Front plate that holds the controls of a driverless vehicle, 200 a year. Positions in mm: across from the panel's middle, up from its lower edge.

- It is clamped from behind by eight M3 screws at -170, -40, 62 and 200 across, 7 and 123 up.
- A frame of 434 x 133 covers its border; the frame's window is 386 wide and runs from 14 to 114 up.
- A touchscreen's glass, 166 x 93, is centred at (-100, 65).
- A recessed button pocket opens from 56 to 192 across and 26 to 112 up.
- Between screen and pocket it carries a selector and a service socket, both for standard 22 mm holes, with collars of 30 and 32.
- Operators push, twist and plug here all day. Its face stays visible.

A flat plate does all of this, so it is laser-cut from 2 mm DC01. Steel of that thickness stays stiff under a twisting hand although two large openings take much of it away.

At 420 x 130 mm it hides its edges and all eight screws behind the frame. The screw holes are 3.8 mm, which lets screen, pocket and plate settle together before the screws are tightened.

The screen's opening is 168 x 95, so the glass has 1 mm all round. Screen and pocket leave a strip 72 mm wide, and both 22.3 mm holes stand on its middle, 20 across. Placed at 93 and 52 up, their collars are 10 mm apart, enough for fingers on the socket's cap. The router breaks the edges before powder coating.

CAD program (build123d, mm):

```python
"""Control plate."""

from build123d import *

CLEARANCE = {3: 3.4, 4: 4.5, 5: 5.5, 6: 6.6, 8: 9, 10: 11}  # screw holes, ISO 273
CAP_WALL = 3
SURROUND_T = 8
PLATE_W, PLATE_H, PLATE_T = 420, 130, 2
PLATE_FRONT = -SURROUND_T - CAP_WALL
PLATE_BACK = PLATE_FRONT - PLATE_T
PANEL_SCREW_XS, PANEL_SCREW_YS = (-170, -40, 62, 200), (7, 123)
SCREEN_AT = (-100, 65)
SCREEN_W = 168
SCREEN_H = 95
CONTROL_HOLE = 22.3
SELECTOR_AT = (20, 93)
SOCKET_AT = (20, 52)
POCKET_FROM = 56
POCKET_TO = 192
POCKET_LIP = (26, PLATE_BACK)
POCKET_BROW = (112, -16)
CUT = Mode.SUBTRACT
PANEL_SCREWS = [(x, y) for x in PANEL_SCREW_XS for y in PANEL_SCREW_YS]


def panel_plate(controls):
    with BuildSketch() as plate:
        RectangleRounded(PLATE_W, PLATE_H, 3, align=(Align.CENTER, Align.MIN))
        with Locations(*PANEL_SCREWS):
            Circle(CLEARANCE[3] / 2 + 0.2, mode=CUT)
        with Locations(*controls):
            Circle(CONTROL_HOLE / 2, mode=CUT)
    return plate.sketch


with BuildPart() as plate:
    extrude(panel_plate([SELECTOR_AT, SOCKET_AT]), -PLATE_T)
    with BuildSketch():
        with Locations(SCREEN_AT):
            RectangleRounded(SCREEN_W, SCREEN_H, 1)
        with Locations((POCKET_FROM, POCKET_LIP[0] - 3)):
            RectangleRounded(POCKET_TO - POCKET_FROM, POCKET_BROW[0] - POCKET_LIP[0] + 3, 1, align=(Align.MIN, Align.MIN))
    extrude(amount=-PLATE_T, mode=CUT)

result = plate.part
```
